A caster of a robotic mower swivels on this upright pin. Heights count from the underside of the caster fork's boss, against which the pin is held from below. The boss has a 7.92 mm hole and reaches up to 11. Above it come a 608 ball bearing of 8 mm bore, a spacer sleeve and a second 608, whose inner ring ends at 36. The pin must turn with the fork and keep the stack together, yet come apart for service. The lawn lies 124 below the datum. There the wheel pushes up with 70 N, 30 mm behind the axis, and sideways with 40 N. Below the boss there is about 4.5 mm of room before the wheel. It gets wet, and 20,000 a year are wanted.

Bending decides the strength. At the lower bearing, 135 mm above the lawn, 40 N sideways and 70 N at 30 mm add up to about 5.8 N m. An 8 mm shank has a section modulus of 50 mm³, so it sees 115 MPa, which 304 takes, and it doesn't rust.

At this number a headed pin wastes far less steel than one turned from 13 mm bar. The head is 13 mm across and 2.5 mm high, which leaves about 2 mm to the wheel. The shank is ground to 8 mm, to suit the bearings and press into the fork.

A groove 7 mm across and 0.95 mm wide starts at 36.2, so a standard DIN 6799 clip closes the stack with 0.2 mm of play. The pin ends 3 mm above the groove's start, with a 0.5 mm chamfer to lead it through the bearings.

The model, in CadQuery:

```python
"""Stem."""

import cadquery as cq

BEAM_BOSS_Z = (135, 160)
STEM_FOOT_Z = 124
PIN_D = 8
PIN_HEAD, CLIP_GROOVE = (13, 2.5), (7, 0.95)  # diameter, length; the groove is that of DIN 6799


def clip_groove(r, z, d, wide):
    return [(r, z), (d / 2, z), (d / 2, z + wide), (r, z + wide)]


def clip_pin(grip):
    """A headed pin with a groove for a clip, grip from the head."""
    r, (head, high) = PIN_D / 2, PIN_HEAD
    profile = [
        (0, -high),
        (head / 2, -high),
        (head / 2, 0),
        (r, 0),
        *clip_groove(r, grip, *CLIP_GROOVE),
        (r, grip + 2.5),
        (r - 0.5, grip + 3),
        (0, grip + 3),
    ]
    return (
        cq.Workplane("XZ")
        .polyline(profile)
        .close()
        .revolve(360, (0, 0), (0, 1))
        .faces("<Z")
        .edges()
        .fillet(0.5)
    )


STEM_GRIP = BEAM_BOSS_Z[1] - STEM_FOOT_Z + 0.2

stem = clip_pin(STEM_GRIP)

result = stem
```
